- Holds the switch that senses a touch on the side of a floor robot's bumper, and ends the bumper's stroke before the switch is crushed.
- Datum: x outward from the robot's middle, z up from the floor.
- Hangs from a base plate 4 mm thick, underside at z 201, whose edge is at x 322. A slot in it, 24.3 mm along x and 5.3 mm wide, is centred at x 303.
- Switch: body 26 × 14 × 20 mm, centred at x 308, z 118; two M4 × 25 screws pass its 20 mm depth, at x 301 and 315.
- The plunger has 8 mm of stroke, and its tip rests at x 333.
- Bumper: inner face at x 334, from z 35 to 139. It may move in by 8 mm.
- Stop load: 400 N inward, the robot's rated thrust.
- One on each side, 600 a year. Wet floor.

Switch and stop belong on one piece, so that no second part's tolerance lies between them. The bumper may move 8 mm, so the outer edge stands at x 326. The plunger is then pressed 7 of its 8 mm.

A flat 5 mm S235 plate, laser-cut, stands across the robot, and the blow runs in its plane. At the root, 57 mm wide, 400 N × 80 mm gives 32 N m and 12 MPa. The stop edge is about 24 mm high.

The screws leave 5 mm for thread, just the plate's thickness. As the M4 holes are tapped right through, the same piece, turned round, serves the other side. A tab locates it in the base plate for welding. It is tumbled to break the edges and coated with the chassis.

The model, in CadQuery:

```python
"""Switch bracket."""

import cadquery as cq

BODY_Z = 205  # lower edge of the body, top of the base plate

BASE_T = 4
BASE_HALF = 322
UNDER_Z = BODY_Z - BASE_T
TAB = 24
PLATE_T = 5  # thickness of the bracket
BUMP_SWITCH_SCREWS = (-7, 7)
SIDE_SWITCH, SWITCH_BRACKET_X = (308, 24, 118), 303
BUMPER_X = 346
CARRIER_IN = 12
BUMPER_TRAVEL = 8

(x, _, z), edge = SIDE_SWITCH, BUMPER_X - CARRIER_IN - BUMPER_TRAVEL
points = [(x - 16, z - 12), (edge, z - 12), (edge, z + 16), (BASE_HALF - 2, UNDER_Z), (SWITCH_BRACKET_X - 40, UNDER_Z)]

outline = cq.Sketch().polygon(points + points[:1])
for point, r in zip(points, [5, 3, 20]):
    outline = outline.reset().vertices(cq.selectors.NearestToPointSelector((*point, 0))).fillet(r)
outline = outline.reset()

bracket = cq.Workplane("XZ", origin=(0, PLATE_T / 2, 0)).placeSketch(outline).extrude(PLATE_T)

tab = cq.Workplane("XY").box(TAB, PLATE_T, 2 * (BASE_T - 1)).translate((SWITCH_BRACKET_X, 0, UNDER_Z))
screws = (
    cq.Workplane("XZ", origin=(0, PLATE_T, 0))
    .pushPoints([(x + k, z) for k in BUMP_SWITCH_SCREWS])
    .circle(4 / 2)
    .extrude(2 * PLATE_T)
)

result = bracket.union(tab).cut(screws)
```
